- Closes an opening in a robot's nose, and lets infrared sensors look out while hiding them.
- Datum in mm: floor at the robot's centre; x sideways, y rearward, z up.
- Opening: 168 wide, z 62 to 119, corners R14, in a curved skin 2.5 thick whose front is near y −224.
- Depth camera behind it: front 80 × 18, at y −216, centred at z 108. It needs a flat, clear view, and its projector's light must not leak back to its imagers.
- Four proximity sensors, 22 × 12 × 7. Two at x ±60, z 110 look 6.5° down; two at x ±68, z 93 look 25° down. All turn 3.5° outward.
- Steel flange behind: y −192, up to z 119.
- Shoes and trolleys kick it.
- Yearly need: 2,000.

Five views and a curved face in one piece call for moulding. Black polycarbonate that passes infrared hides the sensors and survives kicks.

The window fills the opening with 0.2 mm all round. A flange 4 mm wider is taped behind the skin. Tape alone would peel under a kick, so seven crossed ribs stand on the steel flange and carry the blow there.

The general wall is about 3 mm, too thick and too curved to look through well. Before the camera it becomes a flat pane 1.3 mm thick, 1.4 mm from the camera's front, which leaves room for a squeezed foam seal between projector and imagers. The mouth in front flares so that it doesn't clip the view.

Each proximity sensor lies in a recess of 22.2 × 12.2 mm, set at its own angle, behind 1.3 mm of plastic. The recesses spread toward the rear, so the mould opens without slides.

CAD program (CadQuery, mm):

```python
"""Nose window."""

import math
import cadquery as cq

SIDES = (1, -1)
WALL = 2.5
SEAM = 0.4  # gap between two shells
TAPE = 0.1  # bond line
DRAFT = math.tan(math.radians(1))
CORE_DRAFT = math.tan(math.radians(0.7))
BASE = [(0, 20), (-100, 24), (-160, 40), (-195, 62), (-217, 90), (-224, 118), (-213, 145), (-185, 164), (-146, 176), (-70, 187), (46, 194),
        (120, 185), (175, 155), (212, 114), (226, 80), (216, 52), (180, 32), (100, 21)]
BASE_EDGE = 153
BASE_CROWN = (0, 70), 0.055, 0.12  # about this point, in length and in height
NOSE_WINDOW = 168, 62, 119, 14  # width, from z, to z, corner
NOSE_POSTS, POST = [(0, 85), *((s * x, z) for x, z in ((44.6, 85), (44.6, 110), (78, 110)) for s in SIDES)], (6.5, 9, 1.3)  # x, z; width, height and web at the tip
PANE, PANE_FLARE = (74, 12), 0.6  # the flat part of the window before the path camera
GASKET = 1.4
DECK_Y = (-192, 200)
CAMERA_Z = 108
EYE = (22, 12, 7)
EYE_WINDOW = 1.3
CAMERA = (80, 18, 12)
CAMERA_R = 5
NOSE_EYES = [(60, -220.9, 110, 6.5, 3.5), (68, -215.2, 93, 25, 3.5)]  # x, y, z on the window's face, degrees down and outward; one pair looks ahead, one at the floor about 200 ahead
PILLAR_L = 12  # height of the standoffs that carry the camera on the steel flange
CAMERA_Y = DECK_Y[0] - PILLAR_L  # the camera's back
PANE_Y = CAMERA_Y - CAMERA[2] - GASKET


def rounded(plane, offset, width, low, high, r):
    """A rounded rectangle at that offset from the plane, centred in x and from low to high in y of the plane."""
    x = width / 2
    wire = cq.Wire.makePolygon([(-x, low, 0), (x, low, 0), (x, high, 0), (-x, high, 0)], close=True)
    return wire.fillet2D(r, wire.Vertices()).moved(plane.location * cq.Location((0, 0, offset)))


def tapered(plane, width, low, high, r, length, taper=0.0):
    """The same outline drawn out from the plane; it grows by taper a side."""
    g = taper * abs(length)
    return cq.Solid.makeLoft([rounded(plane, 0, width, low, high, r),
                              rounded(plane, length, width + 2 * g, low - g, high + g, max(r + g, 0.5))], True)


def under_wall(spot, depth, s=1):
    """A plane at that depth under a spot of a front wall, on side s; its z points in and its y up."""
    x, y, z, down, out = spot
    down, out = math.radians(down), math.radians(s * out)
    inward = cq.Vector(-math.sin(out) * math.cos(down), math.cos(out) * math.cos(down), math.sin(down))
    return cq.Plane(cq.Vector(s * x, y, z) + inward * depth, cq.Vector(0, 0, 1).cross(inward), inward)


def seat(plane, width, high, r, length, taper=0.1):
    """A rounded rectangle drawn out from a slanted plane. It spreads so that the mould opens along y."""
    g, drift = taper * abs(length), length * plane.yDir.y / plane.zDir.y
    return cq.Solid.makeLoft([rounded(plane, 0, width, -high / 2, high / 2, r),
                              rounded(plane, length, width + 2 * g, min(drift, 0) - high / 2 - g, max(drift, 0) + high / 2 + g, r + g)], True)


def faired(points, count=56):
    """Even steps along the smooth closed curve through the points."""
    curve = cq.Edge.makeSpline([cq.Vector(y, z, 0) for y, z in points], periodic=True)
    return [curve.positionAt(k / count).toTuple()[:2] for k in range(count)]


def inset(points, t):
    """A closed, clockwise outline, moved in by t."""
    out = []
    for a, p, b in zip(points[-1:] + points[:-1], points, points[1:] + points[:1]):
        before = cq.Vector(p[0] - a[0], p[1] - a[1], 0).normalized()
        after = cq.Vector(b[0] - p[0], b[1] - p[1], 0).normalized()
        way = (before + after).normalized()
        out.append((p[0] + t * way.y, p[1] - t * way.x))
    return out


def shrunk(points, about, in_y, in_z):
    return [(about[0] + (y - about[0]) * in_y, about[1] + (z - about[1]) * in_z) for y, z in points]


def ring(x, points):
    """The closed curve through a side outline, at x."""
    curve = cq.Edge.makeSpline([cq.Vector(x, y, z) for y, z in points], periodic=True, parameters=[float(k) for k in range(len(points) + 1)])
    return cq.Wire.assembleEdges([curve])


def crowned(outline, crown, f, t=0.0):
    """The side outline at the share f of the half width, moved in by t."""
    return inset(shrunk(faired(outline), crown[0], 1 - crown[1] * f * f, 1 - crown[2] * f * f), t)


def base_form(t=0.0):
    return cq.Solid.makeLoft([ring(f * BASE_EDGE, crowned(BASE, BASE_CROWN, f, t)) for f in (-1.05, -0.5, 0, 0.5, 1.05)])


def nose_opening(grow=0.0):
    width, low, high, r = NOSE_WINDOW
    return tapered(cq.Plane.named("XZ", (0, -170, 0)), width + 2 * grow, low - grow, high + grow, r + grow, 80)


def eye_seats():
    """Each proximity sensor lies in a recess, flat against a thin part of the window; its tape parts sender from receiver."""
    return [seat(under_wall(spot, EYE_WINDOW, s), EYE[0] + 0.2, EYE[1] + 0.2, 2, 3.5) for spot in NOSE_EYES for s in SIDES]


def pane_recesses():
    """Behind and before the flat pane that the path camera looks through: the seat of its foam seal, and the flared mouth."""
    width, high = PANE
    inner = cq.Plane.named("XZ", (0, PANE_Y, CAMERA_Z))
    outer = cq.Plane.named("XZ", (0, PANE_Y - EYE_WINDOW, CAMERA_Z))
    return [tapered(inner, CAMERA[0] + 1, -CAMERA[1] / 2 - 0.5, CAMERA[1] / 2 + 0.5, CAMERA_R + 0.5, -5, 2 * DRAFT),
            tapered(outer, width, -high / 2, high / 2, CAMERA_R, 6, PANE_FLARE)]


def nose_posts():
    """Crossed ribs that stand on the chassis' front flange, so that a kick doesn't load the tape."""
    width, high, web = POST
    return [tapered(cq.Plane.named("XZ", (x, DECK_Y[0], z)), u, -v / 2, v / 2, 0.6, 35, CORE_DRAFT * 0.75)
            for x, z in NOSE_POSTS for u, v in ((width, web), (web, high))]


land = tapered(cq.Plane.named("XZ", (0, PANE_Y, CAMERA_Z)), CAMERA[0] + 2, -CAMERA[1] / 2 - 1, CAMERA[1] / 2 + 1, CAMERA_R + 1, 6, 0.1)
flange = cq.Workplane(obj=base_form(WALL + TAPE)).intersect(nose_opening(4))  # taped behind the shell
window = (
    cq.Workplane(obj=base_form(1))
    .intersect(nose_opening(-SEAM / 2))
    .union(flange)
    .cut(base_form(WALL + 1.6))
)

rib_limit = base_form(WALL + 1)
for rib in (land, *nose_posts()):
    window = window.union(cq.Workplane(obj=rib).intersect(rib_limit))
for recess in eye_seats() + pane_recesses():
    window = window.cut(recess)

result = window
```
